A finished cabinet of up to 690 kg is lifted by crane, with a spreader that keeps the four slings upright. Each corner post needs a point to take an eye bolt.

- The eye bolt is M16, rated at 700 kg, with 27 mm of thread.
- The post is steel tube, 50 mm square with a 4 mm wall, and ends 1,894 mm above the floor.
- The roof's upper face is at 1,922 mm. Nothing may stand above it once the eye bolt is out.
- The roof's sheets are cut away to 28 mm from the post's axis.
- Two steel rails meet the corner from the sides, against the post's faces, and reach up to 1,920.5 mm.
- If the slings are uneven, two diagonal corners carry everything: 345 kg, or 3,400 N, each.
- 240 pieces a year.

A thread in the post's 4 mm wall or in a thin cap could not use the eye bolt's 27 mm of thread, and its rating counts on that. So the post gets a solid block on its end. From the post's end to the roof's face there are 28 mm, which takes the whole thread and leaves the top flush.

The block is 50 mm square like the post. Its sides continue the post's faces, so the two rails butt against a flat surface, and it stands 3 mm clear of the roof's cut edges.

It is sawn from S235 square bar, which welds to the post and the rails. The pull of 3,400 N passes into the tube's 710 mm² of wall at about 5 MPa. The M16 thread goes right through, into the hollow post, so the tap has a free way out. The block is powder coated with the frame.

The model, in OpenSCAD:

```openscad
// Lifting block. z = 0 is its underside, on the post's end, 1,894 mm above the floor; z points up.

$fn = 96;

TUBE = 50;
LIFTING_M = 16;  // a block on each corner post, flush with the roof, takes an eye bolt DIN 580 M16 for the crane
LIFTING_H = 28;
eps = 0.01;

difference() {
    translate([-TUBE / 2, -TUBE / 2, 0])
        cube([TUBE, TUBE, LIFTING_H]);
    translate([0, 0, -eps])
        cylinder(d = LIFTING_M, h = LIFTING_H + 2 * eps);
}
```
